A round connector with an 18 mm tail sits on the rear wall of a small terminal box, but the tail may reach no more than 10 mm inwards from the wall's outer face, as leads need the room behind it. About the connector's axis, its flange is 28.6 mm square and 1.6 mm thick with screw holes on a 23 mm square, its tail is 22.2 mm across, and the wall has a 23 mm hole and M3 threads, 6 mm deep, on the same square. A gasket, 0.65 mm thick when squeezed, lies on each side of the new piece, water splashes on it, and 3,000 are needed a year.

The tail has to come outward by at least 8 mm. A block 8 mm thick, with its two gaskets, moves the flange out by 9.3 mm, so 8.7 mm of tail remains inside the wall's face.

It is 29 mm square, just over the flange, so both gaskets are backed to their edges. The 23 mm bore lets the tail pass with 0.4 mm round it. Four 3.4 mm holes on the 23 mm square let the same screws clamp connector, block and wall. M3 × 16 screws then reach 5.1 mm into the threads.

Square 6063 bar is stocked at 30 mm, not 29 mm, so a slice is sawn off, its sides are milled to 29 mm with their 1 mm corners, and it is drilled and faced to thickness. At 3,000 a year a casting die for so plain a block would cost more than it saves. Both faces are milled flat, as they are sealing faces.

The model, in build123d:

```python
"""Receptacle spacer."""

from build123d import *

THREADS = {3: (0.5, 2.5, 3.4), 4: (0.7, 3.3, 4.5), 6: (1, 5, 6.6), 16: (1.5, 14.5, 16.5), 20: (1.5, 18.5, 20.5)}
PORT_BORE = 23
RECEPTACLE_HOLES = 23
PORT_SPACER, PORT_SPACER_T = 29, 8


def rectangle_corners(length, width, r):
    return [(x * length / 2, y * width / 2, r) for x, y in ((1, -1), (1, 1), (-1, 1), (-1, -1))]


def outline(corners, plane=Plane.XY):
    """A face through corners (x, y, radius), given counterclockwise."""
    with BuildSketch(plane) as face:
        with BuildLine():
            FilletPolyline(*[c[:2] for c in corners], radius=[c[2] for c in corners], close=True)
        make_face()
    return face.sketch


RECEPTACLE_SCREWS = [c[:2] for c in rectangle_corners(RECEPTACLE_HOLES, RECEPTACLE_HOLES, 0)]

with BuildPart() as spacer:
    extrude(outline(rectangle_corners(PORT_SPACER, PORT_SPACER, 1)), PORT_SPACER_T)
    Hole(PORT_BORE / 2)
    with Locations(*RECEPTACLE_SCREWS):
        Hole(THREADS[3][2] / 2)

result = spacer.part
```
